Soft film-wrapped packs ride side by side on a wide belt. This guide keeps one lane apart from the next.

Heights are from the belt's top, lengths from the axis of the downstream drum.

- Packs: 220 wide, 110 mm high, 1.4 kg. Two lanes run 223 mm apart, with the guide between them.
- Cross flights on the belt stand 9 mm high and pass underneath.
- It hangs from two 16 mm square bars at 430 and 2,230 mm, whose lower ends are 135 mm up. The bars' centres lie 17 mm to one side of the guiding face.
- Room along the belt: 0 to 2,300 mm; a swinging conveyor begins there.
- Side load: up to one pack's weight, 14 N, anywhere.
- Film must not be scratched or marked.
- 120 a year.

Lanes 223 mm apart leave 3 mm between two packs, so the wall can be no thicker. It is 3 mm stainless 304, laser-cut and bent once; there is no coating to rub off on the film. Packs run onto the upstream end and rub along the lower edge, and either would scratch the film if it were left square from the laser. So both ends, the lip's included, and the lower edge of the wall have a full 1.5 mm radius and are polished. The two lower corners are rounded to 10 mm, so that no point is left where these edges meet.

A flat strip of that thickness would be too soft. Over the 1,800 mm between the bars, 14 N would bend it by about 33 mm. A 28 mm lip along the top keeps this under 1 mm at the lip, and it gives the two bars a flat seat to be welded to.

The wall starts 15 mm above the belt, 6 mm clear of the flights, and ends at 135 mm, 25 mm above the packs. Its length is 2,190 mm, from 70 to 2,260 mm, which leaves 40 mm before the swinging conveyor.

The part in OpenSCAD (millimetres):

```openscad
/*
Collator guide.

x = 0 is the guiding face, and the lip reaches toward -x. y points up from the lower edge, 15 above the belt's top.
z runs upstream from the end that lies 70 from the downstream drum's axis.
The FENCE values are places in the machine, where that axis lies at 4390 and the belt's top at 1000.
*/

$fn = 96;

SHEET = 3;
GUIDE_LIP = 25;
EDGE_R = 1.49;  // a full round: half the sheet, less a hair
CORNER_R = 10;
FENCE_Y0 = 4460;
FENCE_Y1 = 6650;
FENCE_Z0 = 1015;
FENCE_Z1 = 1135;

lip = GUIDE_LIP + SHEET;
length = FENCE_Y1 - FENCE_Y0;
height = FENCE_Z1 - FENCE_Z0;
bend_r = 2 * SHEET;  // outside; the inside radius is one thickness
eps = 0.01;

// The sheet cut across its thickness, with both ends rounded, at its distance from the bend's axis
module section() {
    hull()
        for (x = [bend_r - SHEET + EDGE_R, bend_r - EDGE_R], y = [EDGE_R, length - EDGE_R])
            translate([x, y]) circle(EDGE_R);
}

// A disc of sheet with a rounded rim
module corner() {
    rotate_extrude()
        hull() {
            square([CORNER_R - EDGE_R, SHEET]);
            for (y = [EDGE_R, SHEET - EDGE_R])
                translate([CORNER_R - EDGE_R, y])
                    intersection() {
                        circle(EDGE_R);
                        translate([0, -EDGE_R]) square([EDGE_R, 2 * EDGE_R]);
                    }
        }
}

// From the lower edge the round runs on through the corners, up both ends and out along the lip's ends; all of it is polished
module guide() {
    // Upright face
    hull() {
        rotate([90, 0, 0]) linear_extrude(eps) section();
        for (z = [CORNER_R, length - CORNER_R])
            translate([bend_r - SHEET, bend_r - height + CORNER_R, z])
                rotate([0, 90, 0]) corner();
    }

    // Bend
    rotate_extrude(angle = 90) section();

    // Lip
    rotate([0, 0, 90])
        rotate([90, 0, 0])
            translate([0, 0, bend_r - lip])
                linear_extrude(lip - bend_r) section();
}

translate([-bend_r, height - bend_r, 0]) guide();
```
